Crumbs and icing must not reach the drive that runs along the back of a food machine's worktop. We want a low barrier in front of it, across the full 1,370 mm width.

Datum: the worktop's surface and the front plane of two columns, which stand from 557 to 685 mm either side of the middle. Each has two M5 threads, 584 and 658 mm from the middle, 55 mm up. The drive's carriage runs from 25 mm behind that plane. An arm passes overhead, its underside 118 mm above the worktop.

The front gets wiped with wet cloths all day; someone may lean 50 N on it halfway along. It must seal to the worktop. 150 a year.

The span between the columns is 1,114 mm, and a flat sheet would give way under a hand. So the wall is a shallow channel, laser-cut and bent from 2 mm 304, then passivated.

Lips at top and bottom reach 16 mm behind the columns' plane. They raise I from 67 to about 5,400 mm⁴, so 50 N at mid-span bends it 50 × 1,114³ / (48 × 200,000 × 5,400) = 1.3 mm. Flat, it would be 80 times as much. Both lips point rearward: the front stays smooth to wipe, and 9 mm remain to the carriage. The lower lip gives a broad face to bed in sealant.

The lips end 4 mm short of each column. Beyond them the face runs on flat over the columns to the cabinet's full width, with two 5.5 mm holes at each end.

At both ends of each lip a bend relief, 3 mm wide and 6 mm high, goes right through the face. The lower two are open at the worktop, 1 mm short of the columns; left empty, they would let icing run through to the drive. So the wall is bedded in food-grade silicone, and all four reliefs are filled flush with it in the same go. The seal at the worktop then runs unbroken from end to end.

At 100 mm high it leaves 18 mm under the arm.

CAD program (CadQuery, mm):

```python
"""Splash wall."""

import cadquery as cq

SIDES = (-1, 1)
CLEARANCE = {3: 3.4, 4: 4.5, 5: 5.5, 6: 6.6, 8: 9}
HEAVY = 2
WIDTH = 1370
HALF = WIDTH / 2
SPLASH_H, SPLASH_LIP = 100, 16
OPENING = 557  # half width between the columns
COLUMN_X = (OPENING + HALF) / 2


def span(width, middle=0):
    return middle - width / 2, middle + width / 2


def block(x, y, z):
    size = (max(x) - min(x), max(y) - min(y), max(z) - min(z))
    return cq.Workplane(origin=(min(x), min(y), min(z))).box(*size, centered=False)


# bent sheet with a lip at the top and bottom
lips = span(2 * OPENING - 8)
inside = (
    block(lips, (0, SPLASH_LIP), (HEAVY, SPLASH_H - HEAVY))
    .edges("|X and <Y")
    .fillet(HEAVY)
)
wall = (
    block(lips, (-HEAVY, SPLASH_LIP), (0, SPLASH_H))
    .edges("|X and <Y")
    .fillet(2 * HEAVY)
    .cut(inside)
)

wall = wall.union(block(span(WIDTH), (-HEAVY, 0), (3 * HEAVY, SPLASH_H - 3 * HEAVY)))  # the bend reliefs above and below it are filled with silicone at bedding
for side in SIDES:
    wall = wall.union(block((side * (OPENING - 1), side * HALF), (-HEAVY, 0), (0, SPLASH_H)))

# clearance holes for the button screws
holes = (
    cq.Workplane("XZ", origin=(0, -HEAVY, 0))
    .pushPoints([(x, 55) for s in SIDES for x in span(74, s * COLUMN_X)])
    .circle(CLEARANCE[5] / 2)
    .extrude(-8)
)
wall = wall.cut(holes)

result = wall
```
